The lower roller of a hand mangle turns in slots that are open at the top, one in each side frame. This part closes the slot over the journal. Heights are from the journal's axis, lengths from the frame's inner face.

- Journal 24.95 mm; slot 25.2 mm wide up to 50 mm high, wider above. The frame reaches 28 mm outward.
- At worst the gears lift the journal with 1.85 kN.
- A 6 mm hole crosses the frame and slot, 39 mm up and 9.5 mm outward.
- The wooden roller ends 26 mm inward and must not creep along its shaft by more than 3 mm.
- The shaft is 26 mm square in the roller, and this square ends 25 mm inward. It turns, so the part must stay clear of it.
- A link passes on both sides of the journal, about 16 mm inward, with 36 mm between its legs.
- Oil must reach the journal from above.
- 800 a year.

The journal normally lies in the slot's bottom, so the cap works only when the gears lift it. Plain iron on steel with a little oil is enough, and a small block milled from cast iron bar does the job.

It is 25 mm wide, a sliding fit in the slot, and reaches from 6 to 48 mm above the axis, which ends it below the wider part. The underside is hollowed to a 12.65 mm radius, about 0.2 mm clear of the journal, so it adds no drag in normal running. One 6 mm pin through frame and cap takes the 1.85 kN in double shear and can be driven out for repair, once the mangle's tables are folded down and the wooden strips that cover both ends of its hole are unscrewed.

The block is 46 mm long, more than the frame needs. Its inner end stands 24 mm inside the frame, between the link's legs and 1 mm clear of the shaft's square, and stops the roller after 2 mm of creep. A 4 mm hole leads oil down to the journal beside the pin.

The part in CadQuery (millimetres):

```python
"""Bearing cap. Holds the lower journal down against the gears' thrust; its inner end keeps the roller on its shaft.

y is up from the journal's axis; z runs outward from the cap's inner end, which lies 24 mm inward of the frame's inner face.
"""

import cadquery as cq

ROLLER_L = 600
LOWER_Z = 727
JOURNAL_D = 25
SHOULDER_X = ROLLER_L / 2 + 1
FRAME_X = 339
FRAME_T = 26
INNER_X = FRAME_X - FRAME_T / 2
SLOT_PIN = 6
SLOT_BOSS_D = 19
SLOT_PIN_X = INNER_X + SLOT_BOSS_D / 2
CAP_PIN_Z = LOWER_Z + 39
CAP_X, CAP_L, CAP_Y0, CAP_Y1, CAP_R, CAP_OIL_X, CAP_OIL_D = SHOULDER_X + 1, 46, 6, 48, JOURNAL_D / 2 + 0.15, 343, 4

cap = (
    cq.Workplane("XY")
    .center(0, (CAP_Y0 + CAP_Y1) / 2)
    .rect(JOURNAL_D, CAP_Y1 - CAP_Y0)
    .extrude(CAP_L)
)
journal = cq.Workplane("XY").circle(CAP_R).extrude(CAP_L)
pin_hole = (
    cq.Workplane("YZ", origin=(0, CAP_PIN_Z - LOWER_Z, SLOT_PIN_X - CAP_X))
    .circle(SLOT_PIN / 2)
    .extrude(JOURNAL_D, both=True)
)
oil_hole = (
    cq.Workplane("XZ", origin=(0, 0, CAP_OIL_X - CAP_X))
    .circle(CAP_OIL_D / 2)
    .extrude(-(CAP_Y1 + 1))
)

result = cap.cut(journal).cut(pin_hole).cut(oil_hole)
```
